The front of a goods robot rolls on two swivelling casters. This part is the bridge at the top of the fork, between the swivel stem and the two side plates that hold the wheel.

Datum: the swivel axis at the bridge's top face, y to the rear, z up; mm.
- Stem: 17 in diameter where it enters from above, under a collar of 22 that rests on the top face.
- Side plates: inner faces at x = ±31, upper edges from y = -24 to 30, level with the top face.
- Tyre: 190 x 48, its axle at y = 48, z = -105. It must never touch.
- Load: 520 N up at the wheel in a hard stop.
- Indoors, with knocks from sills. Four a year.

The wheel sits 48 behind the swivel, so 520 N puts 520 x 0.048 = 25 N m into this bridge. It has to pass that from the side plates to the stem.

A flat plate does it. I laser cut it from 6 mm S355, which welds readily to both neighbours and needs no tooling. The weakest section runs through the stem hole: 62 - 17.2 = 44.8 wide, with a modulus of 44.8 x 6² / 6 = 269 mm³. Even if the whole moment crossed it, the stress would be 93 MPa.

The plate is 62 wide, to fit between the side plates, and 54 long, to give each a full-length weld. It ends at y = 30, where the tyre is still 5.6 away from its lower edge. The hole is 17.2, so the stem drops in with 0.1 all round and its collar squares it up before welding.

CAD program (build123d, mm):

```python
"""Fork crown. Its lower face lies on z = 0 here, so the brief's datum, on the top face, is at z = 6."""

from build123d import *

UP = (0, 0, 1)
ON_BASE = (Align.CENTER, Align.CENTER, Align.MIN)
B6003 = (17, 35, 10)
CROWN_T = 6
FORK_HALF = 31
FORK_FRONT = -24
FORK_BACK = 30


def seat(at, z=UP, x=None):
    """A place whose z and x axes point the given ways."""
    return Location(Plane(origin=at, x_dir=x, z_dir=z))


def boss(at, way, d, length, mode=Mode.ADD):
    with Locations(seat(at, way)):
        Cylinder(d / 2, length, align=ON_BASE, mode=mode)


def hole(at, way, d, depth):
    boss(at, way, d, depth, Mode.SUBTRACT)


def polygon(points, plane=Plane.XY, radius=0):
    with BuildSketch(plane) as sketch:
        with BuildLine():
            Polyline(*points, close=True)
        make_face()
        if radius:
            fillet(sketch.vertices(), radius)
    return sketch.sketch


def mirrored(half):
    """An outline that is symmetric about x = 0, from its right half."""
    return [*half, *[(-x, y) for x, y in reversed(half)]]


outline = polygon(mirrored([(FORK_HALF, FORK_FRONT), (FORK_HALF, FORK_BACK)]))
thickness = CROWN_T
holes = [(0, 0, B6003[0] + 0.2)]

with BuildPart() as piece:
    extrude(outline, thickness, dir=UP)
    for x, y, d in holes:
        hole((x, y, 0), UP, d, thickness)

result = piece.part
```
